- One spring must snap both the worm and the knife of a pocket corkscrew into their rest positions.
- It works in a 2.4 mm slot between two plates. Datum: lever pivot (0, 0), X toward the knife pivot, Y toward the handle's back; mm.
- Its own rivet has a 3.0 body at (2, 5.4).
- Worm pivot (28, -0.2): the tang's flats are 2.75 from the pivot and its corners 3.3; it pushes the spring toward the back.
- Knife pivot (96.5, 0): flats at 3.0, corners at 4.5; it pushes the spring the other way, on a face lying at -30°.
- A fixed 3.0 pin stands at (83.9, 6.3). The open knife's shoulder thrusts on the spring's end under about 1 N m of cutting moment.
- The handle's inner edge is an arc of radius 93 from (34, 6.9) to (96.2, -6.9); nothing may stand out beyond it. The shut knife's edge runs from (57, 16.4) to (80.3, 7.9); the spring must stay clear below it.
- Damp use; 300,000 a year.

Two tangs pushing in opposite directions, with a rivet at one end, bend a bar between three points, so no other fixing is needed. The spring is 420 stainless at 48 HRC, blanked in its free shape and ground to 2.3 mm, which leaves 0.1 mm in the slot.

That free shape stands 1 mm into the worm's tang, and fitting it gives the preload. The bar is about 9 mm deep over the worm, where the bending is greatest, and tapers toward both ends.

The open knife's thrust should not run through the whole arch. A tooth near the end therefore bears on the fixed pin and passes the thrust to it.

With the pin placing the spring lengthwise, a round eye would fight it whenever a corner arches the bar. The eye is therefore broached to a slot, 3.1 mm wide and 4.1 mm long, so that it can slide on its rivet.

The model, in OpenSCAD:

```openscad
// Backspring. Bent between three points: its eye, the worm's tang under its pad, and the blade's tang on its seat.

$fn = 96;

BLADE_PIVOT = [96.5, 0];
WORM_PIVOT = [28, -0.2];
SPRING_PIVOT = [2, 5.4];  // behind the shut lever
JOURNAL_D = 3;
EYE_D = 3.1;
TANG_T = 2.3;
BELLY_R = 93;
BELLY_START = [34, 6.9];
BELLY_END = [96.2, -6.9];
EYE_R = 3.3;  // its eye and its back lie inside the handle
ARM_BACK = [62, 9.5];
SPRING_CREST = [33, 11.2];
EYE_THROAT = [5.3, 6.2];
PAD_THROAT = [22, 6.5];
PAD_ENDS = [-3, 4];  // the pad over the worm's tang and the seat under the blade's
SEAT_L = 7;
TOOTH_W = 3;  // the tooth hands the open blade's thrust to the stop pin, and stands so far over its middle
TOOTH_H = 1.1;
EYE_SLIDE = [-0.7, 0.3];  // the eye is a slot, since the pin places the spring lengthwise; its slope balances the seat's
EYE_TILT = 10;
PRELOAD = 1;  // the free spring stands this far into the worm's tang
PAD_TILT = 1.7;  // fitting turns the pad and the seat, and draws the end in along the seat
SEAT_TILT = 2.5;
DRAW_IN = 0.7;
WORM_ANGLE = -3.5;
FLAT_W = 5.5;
SHANK_ANGLE = 6.5;
TANG_H = FLAT_W / 2;
BLADE_TIP = [-39.5, 16.4];
EDGE_ANGLE = -20;
CHOIL = 1.2;
STOP_AT = 14;  // the shut blade's heel lands on the stop pin, so far from its pivot
CAM_ANGLE = -30;
CAM_H = 3;
CAM_STOP = 3;

function turned(p, a) = [p.x * cos(a) - p.y * sin(a), p.x * sin(a) + p.y * cos(a)];
function unit(v) = v / norm(v);
function reverse(list) = [for (i = [len(list) - 1:-1:0]) list[i]];

// Centre of the circle through three points
function circumcentre(p, q, s) =
    let (b = q - p, c = s - p, d = 2 * cross(b, c))
    p + [c.y * (b * b) - b.y * (c * c), b.x * (c * c) - c.x * (b * b)] / d;

// Points from one point to another, the short way round a centre; larger arcs get more facets
function arc(centre, from, to) =
    let (
        a = from - centre,
        b = to - centre,
        sweep = atan2(cross(a, b), a * b),
        n = max(1, ceil($fn * sqrt(norm(a)) * abs(sweep) / 360))
    )
    [for (i = [0:n]) centre + turned(a, sweep * i / n)];

// Fillet of the corner between two straight sides
function fillet(before, corner, after, r) =
    let (
        u = unit(before - corner),
        v = unit(after - corner),
        half = acos(u * v) / 2,
        t = r / tan(half)
    )
    arc(corner + unit(u + v) * r / sin(half), corner + u * t, corner + v * t);

// Fillet from a circle to the line a-b that leaves it, right of the line, or left of it if r < 0
function round_fillet(centre, radius, a, b, r, inside = false) =
    let (
        u = unit(b - a),
        side = [u.y, -u.x] * r,
        d = inside ? radius - abs(r) : radius + abs(r),
        w = a + side - centre,
        along = -(w * u) + sqrt(pow(w * u, 2) - w * w + d * d),
        middle = a + side + u * along
    )
    arc(middle, centre + unit(middle - centre) * radius, middle - side);

// X along the blade's edge, Y toward its spine
STOP_PIN = BLADE_PIVOT + BLADE_TIP
    + turned([turned(-BLADE_TIP, -EDGE_ANGLE).x - STOP_AT, CHOIL - JOURNAL_D / 2], EDGE_ANGLE);

// Where a point of the fitted arm's end, given from the blade's pivot, lies while the spring is free
function free(point) =
    let (bearing = turned([CAM_STOP, -CAM_H], CAM_ANGLE))
    BLADE_PIVOT + bearing + turned(point - bearing, SEAT_TILT) + turned([DRAW_IN, 0], CAM_ANGLE);

pad = [for (x = PAD_ENDS) WORM_PIVOT + turned([x, TANG_H - PRELOAD], WORM_ANGLE + SHANK_ANGLE - PAD_TILT)];
tip = free(turned([CAM_STOP, -CAM_H], CAM_ANGLE));
seat = free(turned([-SEAT_L, -CAM_H], CAM_ANGLE));
tooth = free(STOP_PIN - BLADE_PIVOT + turned([JOURNAL_D / 2, TOOTH_H], CAM_ANGLE));
eye = SPRING_PIVOT + turned([(EYE_SLIDE[0] + EYE_SLIDE[1]) / 2, 0], EYE_TILT);

eye_top = SPRING_PIVOT + [0, EYE_R];
eye_bottom = SPRING_PIVOT - [0, EYE_R];
eye_centre = circumcentre(eye_top, eye_bottom, EYE_THROAT);

half_belly = (BELLY_END - BELLY_START) / 2;
belly_centre = BELLY_START + half_belly
    + unit([half_belly.y, -half_belly.x]) * sqrt(BELLY_R * BELLY_R - half_belly * half_belly);

back_centre = circumcentre(seat, ARM_BACK, SPRING_CREST);
back_r = norm(SPRING_CREST - back_centre);

tooth_outline = [
    for (p = [[0, 0], [0, -4], [TOOTH_W + 2, -4], [TOOTH_W + 2 - 4 / tan(60), 0]])
        tooth + turned(p, CAM_ANGLE + SEAT_TILT)
];

// the fillets that run into an arc, each from the arc to its straight side
eye_fillet = round_fillet(eye_centre, norm(EYE_THROAT - eye_centre), EYE_THROAT, PAD_THROAT, 1.5);
belly_fillet = round_fillet(belly_centre, BELLY_R, pad[1], BELLY_START, 4.5, inside = true);
seat_root = round_fillet(back_centre, back_r, tooth_outline[2], tooth_outline[3], 1);
back_root = round_fillet(back_centre, back_r, tooth_outline[1], tooth_outline[0], -1);

module spring_outline() {
    polygon(concat(
        arc(eye_centre, eye_top, eye_bottom),
        arc(eye_centre, eye_bottom, eye_fillet[0]),
        eye_fillet,
        fillet(EYE_THROAT, PAD_THROAT, pad[0], 6),
        fillet(PAD_THROAT, pad[0], pad[1], 0.8),
        fillet(pad[0], pad[1], BELLY_START, 0.8),
        reverse(belly_fillet),
        arc(belly_centre, belly_fillet[0], BELLY_END),
        fillet(BELLY_END, tip, seat, 0.5),
        arc(back_centre, seat, seat_root[0]),
        // the tooth's two crests and its two roots
        seat_root,
        fillet(tooth_outline[2], tooth_outline[3], tooth_outline[0], 1),
        fillet(tooth_outline[3], tooth_outline[0], tooth_outline[1], 1),
        reverse(back_root),
        arc(back_centre, back_root[0], SPRING_CREST)
    ));
}

module eye_slot() {
    slide = EYE_SLIDE[1] - EYE_SLIDE[0];
    translate(eye)
        rotate(EYE_TILT)
            hull()
                for (x = [-slide / 2, slide / 2])
                    translate([x, 0])
                        circle(d = EYE_D);
}

linear_extrude(height = TANG_T, center = true)
    difference() {
        spring_outline();
        eye_slot();
    }
```
